There is a service lid on top of a fume collector's fan box, and it has to seal. Inside is 2,500 Pa of suction, so a leak draws in workshop air and costs filter flow.

From the lid's centre:
- the lid is 860 x 630 with corner radii of 6, flat and stiff;
- the opening below it is 788 x 558 with corner radii of 15, in 2 mm sheet that may be a few tenths out of flat;
- sixteen 4.8 tapping screws stand on a rectangle of 824 x 594, six along each long side and four along each short one, corners included.

When the screws are down, the gap between lid and sheet is 2. The lid comes off for service and goes back on the same seal. The air inside is filtered and near room temperature. 40 a year.

The gap is 2 and the sheet is uneven by some tenths, so the seal must be soft and have travel in hand. I take closed-cell foam 3 thick, as air would seep through open cells. It is squeezed by a third, and where the sheet dips by half a millimetre it still presses. A harder rubber would bow the sheet down between the screws instead of following it.

It is one closed frame, cut with a knife die from sheet. Four strips would save foam, but each corner would have a joint that can leak. The band is 36 wide, the full lap of lid and sheet, so the screws pass through its middle with foam on both sides of every hole.

The sixteen holes are 5.5 across, so the screws do not catch the foam and wind it up when they are driven. They also hold the frame in place, so it needs no glue and can be changed by itself.

CAD program (build123d, mm):

```python
"""Lid gasket."""

from build123d import *

TAPPING = {4.2: (3.2, 4.5), 4.8: (3.7, 5.5), 6.3: (4.9, 7)}  # pilot and clearance holes of tapping screws
FAN_LID = (860, 630)
FAN_LID_LAP = 36
FAN_LID_SCREWS = (6, 4)
LID_GASKET = (3, 2)
LOW = (Align.CENTER, Align.CENTER, Align.MIN)
CUT = Mode.SUBTRACT
CENTRE = ((0, 0),)


def spread(a, b, n):
    return [a + (b - a) * k / (n - 1) for k in range(n)]


def disc(d, zs, at=CENTRE, on=Plane.XY, mode=Mode.ADD):
    with Locations(*[on.location * Pos(x, y, min(zs)) for x, y in at]):
        Cylinder(d / 2, abs(zs[1] - zs[0]), align=LOW, mode=mode)


def bore(d, zs, at=CENTRE, on=Plane.XY):
    disc(d, zs, at, on, CUT)


def slab(sketch, zs, on=Plane.XY, mode=Mode.ADD, taper=0):
    extrude(on.offset(zs[0]) * sketch, amount=abs(zs[1] - zs[0]), dir=on.z_dir * (1 if zs[1] > zs[0] else -1), taper=taper, mode=mode)


def oblong(w, h, radius=0, at=CENTRE):
    with BuildSketch(mode=Mode.PRIVATE) as s:
        with Locations(*at):
            RectangleRounded(w, h, radius) if radius else Rectangle(w, h)
    return s.sketch


def fan_lid_holes(x=0):
    xs, ys = (spread((FAN_LID_LAP - size) / 2, (size - FAN_LID_LAP) / 2, n) for size, n in zip(FAN_LID, FAN_LID_SCREWS))
    return [(x + u, v) for u in xs for v in (ys if u in (xs[0], xs[-1]) else (ys[0], ys[-1]))]


def fan_lid_opening(x=0):
    return oblong(*(size - 2 * FAN_LID_LAP for size in FAN_LID), 15, [(x, 0)])


with BuildPart() as p:
    slab(oblong(*FAN_LID, 6), (0, LID_GASKET[0]))
    slab(fan_lid_opening(), (0, LID_GASKET[0]), mode=CUT)
    bore(TAPPING[4.8][1], (0, LID_GASKET[0]), fan_lid_holes())

result = p.part
```
